Around the blades of an 800 mm rotary mower we need a wall that stops stones and broken metal at the front and both sides.

Datum: the spindle's axis and the underside of the deck plate. The blade tips run at radius 400, between 40 and 45 mm below the plate. The plate has a round nose of radius 417, centred 10 mm ahead of the spindle, and straight sides that run to 479 mm behind the spindle. A cross plate closes the rear, 412 mm behind the spindle. At the lowest cut the ground is 65 mm below the plate. Bolt ends on the machine's track frames come within 444 mm of the centre line, and the rubber tracks, which the wall stands beside at the lowest cut, within 440 mm.

Worst case: a blade of 0.31 kg breaks loose at 75 m/s, about 870 J. 200 a year.

The wall follows the deck plate's edge: a U of outer radius 417 with legs 489 mm long. One laser-cut strip rolled round the nose leaves no joint in the blade's path, and needs no press tool at 200 a year.

It is 53 mm high. That reaches 8 mm below the blades, and still clears the ground by 12 mm at the lowest cut. A deeper wall would soon drag.

S355 of 5 mm gives it strength against the 870 J, which an impact test has to prove. The inner radius is then 412. Because the nose is centred 10 mm ahead of the spindle, the gap to the tips is 12 mm at the sides and 22 at the front. The legs run on past the cross plate, so it can be welded between them. Outside, 27 mm remain to the nearest bolt ends and 23 to the tracks.

The model, in OpenSCAD:

```openscad
// Deck skirt.
//
// The origin is the centre of the nose, 10 mm ahead of the spindle's axis, at the wall's lower edge,
// 53 mm below the underside of the deck plate. x points to the rear, z up.

$fn = 360;
eps = 0.01;

DECK_T = 3;
DECK_X = -65;
DECK_R = 417;
DECK_REAR_X = 424;
DECK_TOP_Z = 118;
SKIRT_T = 5;
SKIRT_BOTTOM_Z = 62;

leg = DECK_REAR_X - DECK_X;

// Round nose of radius r with straight sides back to x = length
module outline(r, length) {
    circle(r);
    translate([0, -r]) square([length, 2 * r]);
}

linear_extrude(DECK_TOP_Z - DECK_T - SKIRT_BOTTOM_Z)
    difference() {
        outline(DECK_R, leg);
        outline(DECK_R - SKIRT_T, leg + eps);
    }
```
